A plastic roller on a gripper's finger is held on its metal hub by this cap, which also closes the bearing from the front.

- Datum: front face of the roller's disc.
- The disc is 8 mm thick with a 24 mm bore and three 5.5 mm holes on a 35 mm circle, the first at 90°.
- Behind it is the hub, 46 mm across, with M5 threads in line with those holes. Screws are M5 × 25.
- Inside the bore, a fixed axle head ends 2.4 mm behind the datum. The cap turns with the roller and must never touch it.
- A rim may push the roller forward with up to 300 N.
- Rims pass close by, so no screw head may stand out.
- Worn rollers are changed on site. Dry hall; 800 a year.

Plastic creeps under single screw heads, so the cap works as one large washer. At 52 mm across it covers the whole 46 mm hub, and the disc is squeezed between two flat metal faces. The 300 N is little for three M5 screws.

It is turned from 6061 bar and anodised; the three holes follow on the mill. At 10 mm thick it takes counterbores 5.5 mm deep, which hide the 5 mm heads and leave 4.5 mm of metal under them. The screws then reach 12.5 mm into the hub.

A 23.9 mm pilot centres the cap in the disc's bore. It is only 1.5 mm long, which keeps 0.9 mm between it and the fixed axle head. The front edge has a 0.8 mm chamfer. Three screws free the roller for a change, and the axle stays in place.

The model, in build123d:

```python
"""Roller cap."""

from math import cos, radians, sin
from typing import NamedTuple
from build123d import *

DOWN = (0, 0, -1)
BELOW = (Align.CENTER, Align.CENTER, Align.MAX)
PITCH = {2.5: 0.45, 3: 0.5, 4: 0.7, 5: 0.8, 6: 1, 8: 1.25, 10: 1.5}
CLEAR = {3: 3.4, 4: 4.5, 5: 5.5, 6: 6.6, 8: 9, 10: 11}
COUNTERBORE = {4: (8, 4.5), 5: (10, 5.5), 6: (11, 6.5), 8: (15, 9), 10: (18, 11)}
LEAD_IN = 0.3
REAM_STOCK = 0.2
REAM_RUN_OUT = 1


class Holes(NamedTuple):
    """A pattern of like holes: their mouths, the way into the metal, and drill, flat, tap, ream, pocket, seat, sink or slot."""
    at: list
    way: tuple
    d: float
    depth: float
    kind: str = "drill"
    through: bool = False
    fine: float = 0

    @property
    def pitch(self):
        return self.fine or PITCH[self.d]

    def places(self, depth=0.0):
        """A location in each hole, so far under its mouth, with z pointing out."""
        return [Plane(Vector(p) + Vector(self.way) * depth, z_dir=-Vector(self.way)).location for p in self.at]

    def floors(self):
        return self.places(self.depth)


def level(spots, z):
    return [(p[0], p[1], z) for p in spots]


def polar(radius, angle):
    return (radius * cos(radians(angle)), radius * sin(radians(angle)))


def bolt_circle(d, count, start=0):
    return [polar(d / 2, start + 360 * k / count) for k in range(count)]


def counterbored(at, way, screw, thickness, sunk=None):
    """Clearance holes and counterbores for ISO 4762 screws."""
    d, depth = COUNTERBORE[screw]
    return Holes(at, way, CLEAR[screw], thickness, through=True), Holes(at, way, d, sunk or depth, "pocket")


ROLLER_BORE = 24
CAP_D, CAP_T, CAP_PILOT, CAP_SCREWS = 52, 10, 1.5, bolt_circle(35, 3, 90)
CAP_SUNK = counterbored(level(CAP_SCREWS, CAP_T), DOWN, 5, CAP_T)


def barrel(d, z0, z1, start=LEAD_IN, end=LEAD_IN):
    """One diameter from z0 to z1, with a chamfer at either end; a negative chamfer opens a bore."""
    return [*([(d - 2 * start, z0)] if start else []), (d, z0 + abs(start)), (d, z1 - abs(end)), *([(d - 2 * end, z1)] if end else [])]


CAP_OUTSIDE = [*barrel(ROLLER_BORE - 0.1, -CAP_PILOT, 0, end=0), *barrel(CAP_D, 0, CAP_T, end=0.8)]


def outline(corners, plane=Plane.XY):
    """A sketch through corners (x, y), each rounded by its third number."""
    with BuildSketch(plane) as sketch:
        with BuildLine():
            Polyline([c[:2] for c in corners], close=True)
        make_face()
        for corner in corners:
            if len(corner) > 2 and corner[2]:
                fillet(sketch.vertices().sort_by_distance((*corner[:2], 0))[0], corner[2])
    return sketch.sketch


def turned(outside, inside=()):
    """Revolves a profile about z."""
    inside = inside or [(0, outside[0][1]), (0, outside[-1][1])]
    revolve(outline([(d / 2, z) for d, z in [*outside, *reversed(inside)]], Plane.XZ), Axis.Z)


def dowel_slot(ends):
    """A blind slot between two centres, with a lead-in."""
    start, end = map(Vector, ends.at)
    for width, depth, taper in ((ends.d, ends.depth, 0), (ends.d + 2 * LEAD_IN, LEAD_IN, 45)):
        with BuildSketch(Plane((start + end) / 2, x_dir=end - start, z_dir=ends.way)) as mouth:
            SlotCenterToCenter((end - start).length, width)
        extrude(mouth.sketch, amount=depth, taper=taper, mode=Mode.SUBTRACT)


def drill(*patterns):
    """Cuts hole patterns. Threads are plain; blind threads and reamed holes have their pilot hole under them."""
    for holes in patterns:
        if holes.kind == "slot":
            dowel_slot(holes)
            continue
        r = holes.d / 2
        with Locations(holes.places()):
            if holes.kind == "sink":
                Cone(r - holes.depth, r, holes.depth, align=BELOW, mode=Mode.SUBTRACT)
                continue
            Cylinder(r, holes.depth, align=BELOW, mode=Mode.SUBTRACT)
            if holes.kind in ("ream", "seat"):
                Cone(r, r + LEAD_IN, LEAD_IN, align=BELOW, mode=Mode.SUBTRACT)
            if holes.kind == "tap" and not holes.through:
                Cylinder(r - holes.pitch / 2, holes.depth + 2.5 * holes.pitch, align=BELOW, mode=Mode.SUBTRACT)
            if holes.kind == "ream" and not holes.through:
                Cylinder(r - REAM_STOCK / 2, holes.depth + REAM_RUN_OUT, align=BELOW, mode=Mode.SUBTRACT)


with BuildPart() as cap:
    turned(CAP_OUTSIDE)
    drill(*CAP_SUNK)

result = cap.part
```
